- Where it goes: in a lug, 4 thick with a 5 mm hole, under a moving tray of a food machine. A push link turns on it.
- The link has a polymer bush, bore 5.03 and 3.5 long overall.
- The link needs 0.75 of side play each way, for the scatter of deck and shaft.
- The pin is fixed for good before the lug is welded to its tray. The link must come off sideways later, with simple hand tools.
- Load: 73 N across the pin at the end of each stroke; 200 strokes a day.
- No grease; washed daily.
- Yearly need: 800.

One end stays for good and the other must let the link go, so the two ends are fastened differently. The pin is turned from stainless 304 bar.

A 4.97 mm shank fills the lug's hole, and its tail is staked behind. The model shows the tail as staked, 6.6 mm across and 0.6 mm high. It is turned straight, at 4.97 mm, and stands about 1.1 mm out of the lug before staking. A collar 8 mm across and 1 mm thick takes the staking force on the lug's front face and keeps the link off the lug.

On the other side a groove takes a standard E-clip, which comes off with a screwdriver. From collar to groove is 5 mm. The 3.5 mm bush leaves 1.5 mm of that, or 0.75 each way.

With the link against the clip, the load acts 4.25 mm from the lug: 73 x 4.25 / 12 = 26 MPa. The bush sees 73 / (5 x 3.5) = 4 MPa, low enough to run dry.

The model, in CadQuery:

```python
"""Link pin, drawn with its tail already staked; it is turned with a straight one."""

import cadquery as cq

LUG_T = ARM_T = 4
END_PLAY = 0.2
JOURNAL_D = 5
HINGE_BUSH_L = 3.5
PLAY = 0.03  # off every journal, and as much again in its bush
LEAD_IN = 0.3
CRANK_T = 10
COLLAR_D, COLLAR_T = 8, 1
PIN_TAIL_D, PIN_TAIL_H = 6.6, 0.6
GROOVE_D, GROOVE_W, PIN_NOSE = 4, 0.75, 1.5  # for DIN 6799 size 4
LUG_FLOAT = 0.75  # each way, of a link on its lug's pin, for the side play of deck and shaft
PINS = {"link": (LUG_T, COLLAR_T + HINGE_BUSH_L + 2 * LUG_FLOAT), "crank": (CRANK_T, COLLAR_T + HINGE_BUSH_L + 2 * END_PLAY)}


def pin_length(kind):
    return PINS[kind][1] + GROOVE_W + PIN_NOSE


kind = "link"
tail_d = PIN_TAIL_D
tail_h = PIN_TAIL_H

spigot, groove = PINS[kind]
part = (
    cq.Workplane("XY", origin=(0, 0, -spigot - tail_h))
    .circle(tail_d / 2)
    .extrude(tail_h)
    .faces(">Z")
    .workplane()
    .circle((JOURNAL_D - PLAY) / 2)
    .extrude(spigot)
    .faces(">Z")
    .workplane()
    .circle(COLLAR_D / 2)
    .extrude(COLLAR_T)
    .faces(">Z")
    .workplane()
    .circle((JOURNAL_D - PLAY) / 2)
    .extrude(pin_length(kind) - COLLAR_T)
    .faces("<Z or >Z")
    .edges()
    .chamfer(LEAD_IN)
)
ring = (
    cq.Workplane("XY", origin=(0, 0, groove))
    .circle(JOURNAL_D)
    .circle(GROOVE_D / 2)
    .extrude(GROOVE_W)
)

result = part.cut(ring)
```
